- 2,160 a year: nine in each battery cage, two cages to a drone.
- A hard-cased 9.5 kg battery is pushed into a sheet-metal cage by hand, many times a day. These parts guide it and keep its case off the metal.
- Mounting: flat on a 1.5 mm aluminium wall with two 3.2 mm holes, 76 mm apart. Tapping screws, 2.9 x 6.5 mm, come through from outside.
- Room: the cage is 125 mm deep inside. The gap between battery and wall is 6.5 mm at the sides and top. On the floor a hinge leaf lies 7 mm from the part's centreline. On the other side of that line the battery ends after 6.5 mm, and at the back 0.5 mm past the part's end; its edges are rounded to 4 mm.
- Load: two of them carry the battery in a hard landing, 326 N each.
- Grit, damp and no grease.

Acetal slides dry, ignores damp and doesn't scratch a plastic case. The load asks little: the battery's rounded edges leave it 94.5 x 8.5 mm of the floor rail's face, and 326 N on that is 0.4 MPa.

The rail is 6 mm thick, which leaves the battery 0.5 mm of play in the 6.5 mm gap. The screw's point goes 5 mm into it and stays 1 mm under the sliding face. At 12 mm wide it clears the hinge leaf by 1 mm, and at 110 mm long it fits the cage's depth.

One end falls 3 mm over its last 12 mm, so a battery offered up crooked finds its way in. That ramp settles how it is made. I cut the side profile from 12 mm sheet with a laser, and the ramp comes with the outline. Two 2.4 mm pilot holes are then drilled in a jig.

CAD program (CadQuery, mm):

```python
"""Pack rail."""

import cadquery as cq

RAIL_L = 110
RAIL_W = 12
RAIL_T = 6
RAIL_RAMP = (12, 3)
RAIL_PITCH = 76
RAIL_PILOT = 2.4


def rail_profile():
    """Its back lies on y = 0; the ramp leads the pack in."""
    end, (long, fall) = RAIL_L / 2, RAIL_RAMP
    return (
        cq.Workplane("XY")
        .polyline([(-end, 0), (end, 0), (end, RAIL_T - fall), (end - long, RAIL_T), (-end, RAIL_T)])
        .close()
    )


rail = (
    rail_profile()
    .extrude(RAIL_W)
    .copyWorkplane(cq.Workplane("XZ", origin=(0, 0, RAIL_W / 2)))
    .rarray(RAIL_PITCH, 1, 2, 1)
    .hole(RAIL_PILOT)
)

result = rail
```
